- This piece closes the top of a scanner slot round the front of a robot's base, and joins the shell below to the skirt above.
- Datum: floor, midway between the wheels; y to the rear, z up.
- The shell below ends at z = 215. Its outer skin follows |x/245|^3.7 + |(15 - y)/244|^3.7 = 1 back to y = 15, with x then drawn in by the share 0.026(15 - y)/244. Its inner wall, 3 mm thick, follows an arc of 457 mm radius about x = 0, y = 350.
- The skirt above has the same outer skin, 3 mm thick, and is trimmed to suit.
- Both are ABS, and their joints with this piece must not show.
- The scanner's top is at z = 213, and it must not be touched.
- Leads rise inside, behind y = -92.
- It bears the front skirt's weight and wiping by hand. 600 a year.

A formed shell can't include its own ceiling, because the slot would lock it on the plug. A separate flat sheet solves that, and being flat it needs only routing, with no tool of its own. It must not be cut by laser, which melts the edges of ABS and gives off poisonous fumes.

It is 3 mm ABS, the material of both neighbours, so one cement joins all three and they take the same kind of paint. Its underside at z = 215 passes 2 mm over the scanner, which leaves no room for ribs below.

The outer edge leans in with the skin, by 9 to 12 degrees from upright, and so runs on from both shells. Cut square to the skin's size at mid-thickness, it would stand up to 0.3 mm proud of the skirt and about 0.2 mm short of the shell below, and both joints would show. A stock router cutter that tapers 10 degrees a side follows the lean within 0.1 mm. Formed shells vary by more than that, so the joints are still filled and sanded flush after cementing, before the paint. Inside, one opening saves weight and lets the leads through. Its front edge is an arc of 451 mm radius, about 3 mm behind the slot's inner wall, so that wall is covered over its full thickness. Along the sides an 18 mm rim remains, far wider than the 3 mm edges that are cemented to it, and ties the joint together as a flange.

The model, in CadQuery:

```python
"""Slot roof."""

import math
import cadquery as cq

SEAM_Y = 15  # the front and back shells meet here
DRAFT = 1.5
WALL = 3
SKIRT_ROWS = (
    (-20, 267, 269, 3.8, 0, 232, 2.6),
    (60, 263, 265, 3.8, 0, 228, 2.6),
    (120, 259, 260, 3.8, 0, 222, 2.6),
    (215, 245, 244, 3.7, 0, 209, 2.6),
    (370, 220, 212, 3.4, 0, 189, 2.5),
    (520, 191, 177, 3, 0, 167, 2.4),
    (660, 160, 141, 2.7, 0, 143, 2.3),
    (780, 129, 104, 2.5, 0, 117, 2.3),
    (850, 110, 80, 2.4, 0, 97, 2.3),
    (900, 101, 67, 2.4, 0, 87, 2.3),
    (970, 101, 67, 2.4, 0, 87, 2.3),
)
SLOT_Z = (180, 215)
SLOT_BACK_Y = -110  # its back wall sweeps round to the sides
SLOT_BACK_R = 460
ROOF_RIM = 18


def solve(measure, wanted, low, high):
    """Where a steadily rising or falling measure has the wanted value."""
    rising = measure(high) > measure(low)
    for _ in range(30):
        middle = (low + high) / 2
        low, high = (middle, high) if (measure(middle) < wanted) == rising else (low, middle)
    return middle


class Skin:
    """One half of a flowing body: arches that stand on a parting plane. A row holds an arch's two feet, its height, its fullness and its taper."""

    def __init__(self, plane, rows, sections):
        self.plane, self.rows, self.sections = plane, rows, sections
        self.steps = [max(math.dist(a[:2], b[:2]), math.dist(a[2:4], b[2:4]), abs(a[4] - b[4])) for a, b in zip(rows, rows[1:])]
        rates = [[(v - u) / step for u, v in zip(a, b)] for a, b, step in zip(rows, rows[1:], self.steps)]
        inner = [[2 * p * q / (p + q) if p * q > 0 else 0 for p, q in zip(a, b)] for a, b in zip(rates, rates[1:])]
        self.slopes = [rates[0], *inner, rates[-1]]

    def row(self, share):
        """The arch at a share of the length, on curves that never overshoot the rows."""
        s, k = share * sum(self.steps), 0
        while k < len(self.steps) - 1 and s > self.steps[k]:
            s, k = s - self.steps[k], k + 1
        t, h = s / self.steps[k], self.steps[k]
        return [(1 - t) ** 2 * ((1 + 2 * t) * a + t * h * p) + t * t * ((3 - 2 * t) * b + (t - 1) * h * q)
                for a, b, p, q in zip(self.rows[k], self.rows[k + 1], self.slopes[k], self.slopes[k + 1])]

    def point(self, share, turn):
        """A point of the outside; turn runs from 0 at one foot to 180 at the other, and the arch leans in by the draft."""
        x0, y0, x1, y1, high, full, taper = self.row(share)
        c, s = math.cos(math.radians(turn)), math.sin(math.radians(turn))
        r = (abs(c) ** full + max(s, 0) ** full) ** (-1 / full)
        lean = math.tan(math.radians(DRAFT)) * 2 * high / math.dist((x0, y0), (x1, y1))
        u = r * c * (1 - lean * r * s - taper * max(r * s, 0) ** 2)
        return self.plane.origin + self.plane.xDir * ((x0 + x1 + u * (x1 - x0)) / 2) + self.plane.yDir * ((y0 + y1 + u * (y1 - y0)) / 2) + self.plane.zDir * (high * r * s)

    def normal(self, share, turn):
        along = self.point(share + 0.002, turn) - self.point(share - 0.002, turn)
        round_ = self.point(share, turn + 0.1) - self.point(share, turn - 0.1)
        way = along.cross(round_).normalized()
        return way * math.copysign(1, way.dot(self.point(share, turn) * 2 - self.point(share, 0) - self.point(share, 180)))

    def seat(self, z, turn, inset):
        """The point at a height, set in from the skin."""
        share = solve(lambda s: self.point(s, turn).z, z, 0, 1)
        share = solve(lambda s: self.point(s, turn).z, z + inset * self.normal(share, turn).z, 0, 1)
        return self.point(share, turn) - self.normal(share, turn) * inset

    def solid(self):
        """The body; it runs on past the parting plane."""
        turns, wires = range(-14, 195, 8), []
        for k in range(self.sections):
            share = k / (self.sections - 1)
            points = [self.point(share, t) for t in turns]
            if share in (0, 1):  # the ends are flat
                way = (self.point(share, 0) - self.point(share, 180)).cross(self.plane.zDir).normalized()
                level = sum(p.dot(way) for p in points) / len(points)
                points = [p + way * (level - p.dot(way)) for p in points]
            wires.append(cq.Wire.assembleEdges([
                cq.Edge.makeSpline(points, parameters=list(range(len(points)))),
                cq.Edge.makeLine(points[-1], points[0]),
            ]))
        return cq.Workplane(obj=cq.Solid.makeLoft(wires))


SKIRT_FRONT = Skin(
    cq.Plane((0, SEAM_Y, 0), (1, 0, 0), (0, -1, 0)),
    [(-w, z, w, z, *r[:3]) for z, w, *r in SKIRT_ROWS],
    34,
)


def contour(skin, z, inset, arcs=12):
    """The skin's plan at a height, as a chain of arcs closed along the seam, drawn on the roof's underside."""
    half = [skin.seat(z, 90 * k / arcs, inset) for k in range(2 * arcs + 1)]
    points = [(p.x, p.y if 0 < k < 2 * arcs else SEAM_Y) for k, p in enumerate(half)]
    plan = cq.Workplane("XY", origin=(0, 0, SLOT_Z[1])).moveTo(*points[0])
    for k in range(0, len(points) - 2, 2):
        plan = plan.threePointArc(points[k + 1], points[k + 2])
    return plan.close()


z = SLOT_Z[1] + WALL / 2
sweep = (
    cq.Workplane("XY", origin=(0, SLOT_BACK_Y + SLOT_BACK_R, SLOT_Z[1]))
    .circle(SLOT_BACK_R - 3 * WALL)
    .extrude(WALL)
)
opening = contour(SKIRT_FRONT, z, ROOF_RIM, 6).extrude(WALL).intersect(sweep)

roof = (
    contour(SKIRT_FRONT, z, -WALL).extrude(WALL)  # oversize
    .cut(opening)
    .intersect(SKIRT_FRONT.solid())  # the outer edge leans with the skin, flush with both shells
)

result = roof
```
